- Takes the side push of a track's idler wheel at one end of its fixed shaft.
- Datum: middle of the wheel; distances outward along the shaft.
- Shaft: 39.9 mm, stepping down to 36.04 mm at 51.7 mm, with a 1 mm fillet in the corner.
- The wheel's bronze bush ends in a 54 mm flange at 51.5 mm. It turns against this part and needs 0.2 mm of play.
- A block on the shaft backs the part at 72.5 mm.
- Around it are the iron rings of a face seal, 55.5 mm in the bore, which need oil beneath them.
- Push: 10.4 kN when turning against a kerb. 800 a year.

The shaft's step sets the play: the ring is pressed up to it, so its running face stands at 51.7 mm, 0.2 mm from the bush. The bore is 36 mm, a press fit of 0.04 mm. A 1.1 mm chamfer clears the shaft's fillet, so the ring stops on the flat of the step and not on the radius.

The running disc is 54 mm across and 5 mm thick, the size of the bush's flange, and passes inside the seal with 0.75 mm to spare. Behind it the ring narrows to 44 mm. That leaves nearly 6 mm of oil room under the seal, and still carries the push to the block: 10.4 kN on 377 mm2 is 28 MPa.

It is turned from 42CrMo4 and ground, as the bronze needs a smooth, hard-wearing face.

The part in build123d (millimetres):

```python
"""Idler thrust ring."""

import math
from collections import namedtuple
from build123d import *

Axle = namedtuple("Axle", "shaft bush flange seat journal room seal housing clip o_ring_at thrust_bevel")
IDLER_FILLET = 1
IDLER_AXLE = Axle(40, 48, 54, 36, 36, (70, 12), (55.5, 70, 11), 73.8, (33, 1.5, 3.9, 5.6), 19, IDLER_FILLET + 0.1)  # the idler's axle, filled with 90 mL of oil
BUSH_FLANGE_T = 3
END_FLOAT = 0.2
THRUST_T = 5
THRUST_WALL = 4
ROLLER_HALF = 60
COLLAR_U = 61
SEAL_FACE_U = (ROLLER_HALF + COLLAR_U) / 2


def bevelled(corners):
    """Points of an outline whose corners are (x, y), or (x, y, chamfer)."""
    points = []
    for k, (x, y, *bevel) in enumerate(corners):
        if not bevel:
            points.append((x, y))
            continue
        for other in (corners[k - 1], corners[(k + 1) % len(corners)]):
            part = bevel[0] / math.dist((x, y), other[:2])
            points.append((x + (other[0] - x) * part, y + (other[1] - y) * part))
    return points


def outline(corners, plane=Plane.XY):
    """A sketch from corners (x, y), or (x, y, radius)."""
    with BuildSketch(plane) as sketch:
        with BuildLine():
            Polyline(*[c[:2] for c in corners], close=True)
        make_face()
        for x, y, *radius in corners:
            if radius:
                fillet(sketch.vertices().sort_by_distance((x, y, 0))[0], radius[0])
    return sketch.sketch


def half_section(corners):
    """The sketch of a round piece from corners (r, z), or (r, z, chamfer)."""
    return outline(bevelled(corners), Plane.XZ)


def seat_depth(axle):
    """The seal's iron ring floats 1 mm off the floor."""
    return axle.seal[2] + 1 - (COLLAR_U - SEAL_FACE_U)


def stations(axle):
    """Distances from the middle of the wheel: to the floor of the seal's seat in the hub, which backs the bush's flange; to the thrust ring's face; and to the floor in the block, which backs that ring."""
    floor = ROLLER_HALF - seat_depth(axle)
    return floor, floor + BUSH_FLANGE_T + END_FLOAT, COLLAR_U + seat_depth(axle)


def thrust_section(axle):
    (_, face, back), bore, r = stations(axle), axle.seat / 2, axle.flange / 2
    return [(bore, back, 0.5), (bore + THRUST_WALL, back, 0.5), (bore + THRUST_WALL, face + THRUST_T), (r, face + THRUST_T, 0.5), (r, face, 0.4), (bore, face, axle.thrust_bevel)]


axle = IDLER_AXLE

with BuildPart() as ring:
    revolve(half_section(thrust_section(axle)), Axis.Z)

result = ring.part
```
